- The moving catch of a robot joint's holding brake. It rises into a toothed wheel and stops the motor shaft.
- Datum: shaft axis, and the fixed deck at z = 0.
- Wheel: four teeth 4 mm wide, from radius 26.5 to 36.5, z 7.8 to 9.32.
- Guides: two hardened 3 mm pins at y = ±44.4. A spring round each pushes the catch up.
- Travel: underside from z 5.3 when released, 1.8 mm upward.
- Release: two lugs press down at x = ±38 to 39.3.
- Below it lies a fixed boss of radius 35.5, with its top at z 5.
- Room at the pins: radius 48.2.
- Worst blow: 0.31 J from the wheel at full speed, with no other cushion.
- We need 3,000 a year.

A stiff catch would take 0.31 J as a very high force, so the catch itself is the spring. It is a ring 3 mm wide and 1.9 mm thick, with an eye on each pin and two inward blocks a quarter turn away. A blow on the blocks bends the ring oval. I estimate 1.2 mm of give at each block, which means 0.31 / 0.0012 = about 260 N on each. That is still to be tested.

The ring's inner radius of 37.2 clears the teeth by 0.7 mm. The blocks reach in to radius 31.7, so they overlap the teeth by 4.8 mm. Released, the top lies 0.6 mm under the wheel; raised, it overlaps by 1.2 mm in height. The lugs press on the ring right behind the blocks.

Spring steel bears the bending. The shape is flat, so it is laser cut from hard strip and needs no heat treatment afterwards. Corners at the blocks are rounded by 0.6 mm. The eyes have 3.3 mm holes, to slide freely on the pins.

The part in build123d (millimetres):

```python
"""Large engaging ring, the catch. Here z = 0 is its underside, which lies 5.3 over the deck when released."""

import math
from dataclasses import dataclass
from build123d import *

HOOP_T = 1.5
BOARD_T = 1.6
LANE, SWEEP = 2.6, 2  # trunk and camera line lie this far to each side of a tube's axis, and this far back before they bend out of it
CAMERA_PLUG = (15, 5, 7)
STRAP_BACK = 3.1


@dataclass(eq=False)
class Joint:
    """One size of joint module. Its origin is where the port's axis crosses its own; z runs to the cap and x into the port. Round sizes are radii."""

    name: str
    r: float
    top: float
    offset: float  # to the axis of the housing that its output carries
    neck: float  # where the port's hoop begins
    hoop: float
    port: float
    blend: float
    band_low: tuple  # heights opposite the port and at the port
    band_high: tuple
    crown: float  # radius of the cap's edge
    socket: float
    m: int  # thread of the main screws
    rim_screws: int
    plate: float
    gear_flange: float
    gear_flange_t: float
    gear_bolts: float
    gear_body: float
    gear_depth: float
    gear_out: float
    gear_length: float
    gear_bore: float
    gear_shaft: float
    output: float
    output_bolts: float
    input: float
    input_bolts: float
    stator: float
    stack: float
    coil: float
    air_gap: float
    rotor_bore: float
    carrier: float
    journal: float
    bearing: float
    web: float
    brake: float  # added to the radii of the brake
    tube: float  # at its turned ends
    tube_stock: float
    tube_bearing: float
    board_post: float
    cap_post: int  # length of the cap's standoffs
    plate_post: int  # length of the cable plate's standoffs
    cap_screws: tuple
    lead_out: int  # where the motor's leads leave
    trunk: float  # diameter of the cable for power, bus and stop lines
    plug: tuple  # its connector, which passes through the cable tube: mated length, width, height
    wire: float  # diameter of a motor lead
    slip: float  # N m at which the ratchet slips

    def __post_init__(s):
        s.face = s.neck + s.hoop
        s.hoop_seat = s.port - HOOP_T + 0.5
        s.mate = s.face - s.offset
        s.skirt = s.mate + 0.5
        s.out_z = s.mate - s.hoop + s.plate
        s.seat = s.out_z + s.gear_out
        s.ring = (s.seat + 3, s.seat + 9.3)
        s.in_z = s.out_z - 1 + s.gear_length
        s.stack_z = s.in_z + 3
        s.ceiling = s.stack_z + s.stack + s.coil + 1
        s.deck = s.ceiling + 4
        s.shaft_end = s.deck + 12
        s.tube_bearing_z = s.shaft_end - 1.5 - TUBE_BEARING_W
        s.tube_bore = s.tube - 1.05
        s.encoder_z = s.deck + 19
        s.board_z = s.deck + DISC_T + BOARD_POST + BOARD_SHIM
        s.board_top = s.board_z + BOARD_T
        s.post = s.carrier + 3.5  # the cap's standoffs: the corners of their nuts pass the carrier by 0.3
        s.cap_seat = s.deck + DISC_T + s.cap_post
        s.boss = BOSS_R + s.brake
        s.guide = (s.stator - 1.2 + s.carrier) / 2  # the guide pins stand in the middle of the carrier's wall
        s.axle = s.guide + AXLE_BACK
        s.lining = s.journal + LINING_W
        s.clamp = round(1000 * s.slip / (LINING_FRICTION * (s.journal + s.lining)))  # newtons on the two linings
        s.drop = s.carrier + 4  # where the cables pass the motor
        s.bend = round(3.1 * s.trunk)
        s.camera_y = LANE - (s.plug[1] + CAMERA_PLUG[1]) / 2 - 1.1
        s.trunk_z = s.board_top + s.plate_post - s.trunk / 2
        s.ties = (SWEEP - s.bend - 1, s.tube + 1.7 + s.plug[0] + STRAP_BACK)  # x of the ties on the trunks from the tube and from the port
        s.brow = max(s.drop - s.bend, s.ties[1] - 0.9)  # where the cables turn down off the board


DISC_T = 1.52
BOSS_R = 23.5
PIN_D = 3
PINS = (90, 270)
EYE_R = 3.4
ENGAGE_R = (25.2, 28.2)
ENGAGE_T = 1.9
BLOCK_R, BLOCK_W = 19.7, 5
LINING_W = 4
LINING_FRICTION = 0.4
AXLE_BACK = 5.1
TUBE_BEARING_W = 4
BOARD_POST, BOARD_SHIM = 20, 0.5  # shims of 0.1 to 1 set the readers 0.5 over the motor's ring; the tube's end puts the output's ring level with it
LARGE = Joint("Large", r=60, top=68, offset=146, neck=61.5, hoop=9, port=58.5, blend=14, band_low=(-8, 60.5), band_high=(10, 63.5), crown=4,
              cap_screws=(45, 135, 225, 315),
              socket=53.5, m=4, rim_screws=12, plate=7,
              gear_flange=57.5, gear_flange_t=9, gear_bolts=51, gear_body=45, gear_depth=27.5, gear_out=21, gear_length=55.5, gear_bore=14.5, gear_shaft=17.5,  # size 25
              output=38, output_bolts=28.5, input=21, input_bolts=18.5,
              stator=42.5, stack=23, coil=5.5, air_gap=31.5, rotor_bore=25.5,
              carrier=47.5, journal=22.5, bearing=29, web=3, brake=12, tube=12.5, tube_stock=25.4 / 2, tube_bearing=16, slip=1.8,
              board_post=51.6, cap_post=42, plate_post=6, lead_out=245, trunk=5.5, plug=(17, 17, 6.5), wire=2.4)
CUT = Mode.SUBTRACT


def axial(r, z, angles, way=1):
    """Places on a circle that look up or down."""
    return [Rot(0, 0, a) * Pos(r, 0, z) * Rot(90 - 90 * way, 0, 0) for a in angles]


def corners_on(flat, r):
    return [v for v in flat.vertices() if abs(math.hypot(v.X, v.Y) - r) < 0.01 and abs(v.Y) > 0.01]


def engaging_flat(s):
    inner, outer = (r + s.brake for r in ENGAGE_R)
    with BuildSketch() as flat:
        Circle(outer)
        SlotCenterToCenter(2 * s.guide, 2 * EYE_R, rotation=PINS[0])
        Circle(inner, mode=CUT)
        with PolarLocations(BLOCK_R + s.brake, 2):
            Rectangle(ENGAGE_R[0] - BLOCK_R + 1, BLOCK_W, align=(Align.MIN, Align.CENTER))
        fillet(corners_on(flat, inner), 0.6)
        fillet(corners_on(flat, outer), 2)
        with Locations(*axial(s.guide, 0, PINS)):
            Circle(PIN_D / 2 + 0.15, mode=CUT)
    return flat.sketch


s = LARGE

with BuildPart() as part:
    extrude(engaging_flat(s), ENGAGE_T)

result = part.part
```
